A prosthetic knee has a steel brake drum that must not turn in the shin frame. This shaft keys the two together. It is pushed in from the side at final assembly.

Measured along the axis from the knee's middle: the drum fills the space between two aluminium cheeks, which begin at ±18 mm and end in outer seats at ±22.2 mm. Drum and cheeks have the same internal involute spline: 26 teeth, module 0.5, pressure angle 25°, 12.2 mm inner and 14 mm outer diameter, with 0.02 mm of play.

An M6 × 1 screw at each end, with a 15 mm flange, bears on the outer seat, reaches 11 mm inward from it and draws the cheek onto the drum.

A stumble puts 70 N m on the drum, shared by both cheeks. The knee also turns on the drum, so the shaft carries the wearer's load into the cheeks: 1,330 N, up to 50 mm to one side of the knee's middle. The wearer must feel no backlash. 1,000 a year.

Each cheek takes 35 N m. At the 6.5 mm pitch radius that is 5.4 kN, over 26 teeth, 0.8 mm of shared height and about 3.5 mm of full engagement: 74 MPa. The wearer's load, 50 mm to one side, puts 1,330 × (50 + 20) / 40 = 2.3 kN on the nearer cheek, whose splines sit about 20 mm from the middle. The hardest-pressed tooth takes 2/26 of that, which is 64 MPa more. 7075 or similar aluminium carries the 138 MPa. Retaining compound fills the play.

The spline runs the full length, so the hob passes straight through and drum and cheeks share one set of teeth. I use 420 stainless bar bought already tempered, which avoids distortion from hardening after hobbing.

The length is 44.2 mm, 0.1 mm short of each outer seat, so the screw flanges clamp the cheeks and not the shaft. A 5 mm bore right through saves weight and is the tapping size for M6. The threads are 13 mm deep, 2 mm beyond the screws' ends. At the tapped ends the twist gives about 120 MPa of shear, and the wearer's load adds about 30 MPa on average; the tempered bar carries both. The tooth ends are chamfered to find the splines.

CAD program (CadQuery, mm):

```python
"""Knee shaft."""

import math
import cadquery as cq

LEAD = 0.3  # half the chamfer on the tooth tips
SPLINE_MODULE = 0.5
SPLINE_TEETH = 26
SPLINE_ANGLE = 25
SPLINE_SHAFT = (11.75, 13.8)
SHAFT_LENGTH, SHAFT_BORE, SHAFT_THREAD, SHAFT_TAPPED = 44.2, 5, 6, 13


def polar(length, degrees):
    return length * math.cos(math.radians(degrees)), length * math.sin(math.radians(degrees))


SIDES = (-1, 1)


def spline_flanks(inner, outer):
    """The spline's flanks, anticlockwise, each as three points of its involute."""
    pitch, angle = SPLINE_MODULE * SPLINE_TEETH / 2, math.radians(SPLINE_ANGLE)

    def half(r):
        at = math.acos(min(1, pitch * math.cos(angle) / r))
        return math.degrees(math.pi * SPLINE_MODULE / 2 / (2 * pitch) + math.tan(angle) - angle - math.tan(at) + at)
    radii = [inner / 2, (inner + outer) / 4, outer / 2]
    return [[polar(r, 360 * k / SPLINE_TEETH + s * half(r)) for r in radii[::-s]] for k in range(SPLINE_TEETH) for s in SIDES]


def splined(inner, outer, length):
    """A splined bar, centred on the origin."""
    flanks = spline_flanks(inner, outer)
    profile = cq.Workplane("XY", origin=(0, 0, -length / 2)).moveTo(*flanks[0][0])
    for i, (a, b) in enumerate(zip(flanks, flanks[1:] + flanks[:1])):
        # tips follow the even flanks, roots the odd ones
        land = polar((inner if i % 2 else outer) / 2, 180 * i / SPLINE_TEETH)
        profile = profile.threePointArc(a[1], a[2]).threePointArc(land, b[0])
    return profile.close().extrude(length)


ends = (
    cq.Workplane("XY", origin=(0, 0, -SHAFT_LENGTH / 2))
    .circle(SPLINE_SHAFT[1] / 2 + LEAD)
    .extrude(SHAFT_LENGTH)
    .edges("%CIRCLE")
    .chamfer(3 * LEAD)
)

shaft = (
    splined(*SPLINE_SHAFT, SHAFT_LENGTH)
    .intersect(ends)
    .faces(">Z")
    .workplane(origin=(0, 0, 0))
    .cboreHole(SHAFT_BORE, SHAFT_THREAD, SHAFT_TAPPED)
    .faces("<Z")
    .workplane(origin=(0, 0, 0))
    .hole(SHAFT_THREAD, SHAFT_TAPPED)
)

result = shaft
```
